- The body of a four-pole, 24 V brushed motor: it holds the magnets, closes their magnetic circuit and joins the two end shields.
- From the front end:
  - four arc magnets, outer radius 37 mm, 44 mm long, are to lie at 9.5 to 53.5 mm and must not creep forward
  - front shield: spigot 72.93 mm across, 3 mm long
  - rear shield: spigot 73.93 mm across, 3 mm long, with its shoulder at 74 mm
  - each shield has a 2 mm pin at radius 38.1 mm, 315°, standing 2 mm toward the can; the can must fit at that one angle
- Each pole gives 0.54 mWb; half goes each way round.
- Motor torque peaks at 2.1 N m.
- Rain and road splash reach the outside.
- Up to 88 mm across is free.
- Quantity: 20,000 a year.

Magnetism sets the wall. Half a pole's flux, 0.27 mWb, has to pass through it. With 3 mm of steel that is 1.2 T if it spreads over the whole 74 mm, and 2.0 T if it keeps to the magnets' 44 mm. A thinner wall would choke the flux, so the outside is 80 mm.

Mild steel tube, S235, already has nearly the right shape. It is bored and faced, which also makes the spigot seats true.

The rear bore is 74 mm and the front 9.5 mm are left at 73 mm. The 0.5 mm step is the magnets' stop, so the glue doesn't have to place them.

Each end has a notch 2.2 mm wide and 2.5 mm deep for the shield's pin. It stops 0.8 mm short of the outside, so the painted surface stays whole. The bores stay bare for the glue and the fits.

The part in FreeCAD (millimetres):

```python
"""Motor can."""

import FreeCAD as App
import Part
from FreeCAD import Vector

MOTOR_D = 80
X_CAN = 42.5
X_RING = 116.5
CAN_BORE = 74
CAN_FRONT_BORE = 73
CLOCK_AT = (38.1, 315)
CLOCK_NOTCH = (2.2, 2.5)
X_CORE = 55
CORE_LENGTH = 38
MAGNET_LENGTH = 44
X_MAGNET = X_CORE + (CORE_LENGTH - MAGNET_LENGTH) / 2


def section(points, origin=0):
    """The half section of a round body, from (radius, station)."""
    corners = [Vector(radius, 0, station - origin) for radius, station in points]
    return Part.Face(Part.makePolygon(corners + corners[:1]))


def can_section():
    rear, front, outer = CAN_BORE / 2, CAN_FRONT_BORE / 2, MOTOR_D / 2
    return [(front + 0.5, X_CAN), (outer, X_CAN), (outer, X_RING), (rear + 0.5, X_RING), (rear, X_RING - 0.5), (rear, X_MAGNET), (front, X_MAGNET), (front, X_CAN + 0.5)]


def notch(r, angle, wide, deep, z):
    """A radial notch with a round outer end, open to the bore."""
    a, b = Vector(r - 4, -wide / 2, z), Vector(r, -wide / 2, z)
    c, d = Vector(r, wide / 2, z), Vector(r - 4, wide / 2, z)
    profile = Part.Wire([
        Part.makeLine(a, b),
        Part.Arc(b, Vector(r + wide / 2, 0, z), c).toShape(),
        Part.makeLine(c, d),
        Part.makeLine(d, a),
    ])
    solid = Part.Face(profile).extrude(Vector(0, 0, deep))
    return solid.rotated(Vector(0, 0, 0), Vector(0, 0, 1), angle)


(r, angle), (wide, deep) = CLOCK_AT, CLOCK_NOTCH
can = section(can_section(), X_CAN).revolve(Vector(0, 0, 0), Vector(0, 0, 1), 360)
for z in (0, X_RING - X_CAN - deep):
    can = can.cut(notch(r, angle, wide, deep, z))

result = can
Part.show(result)
```
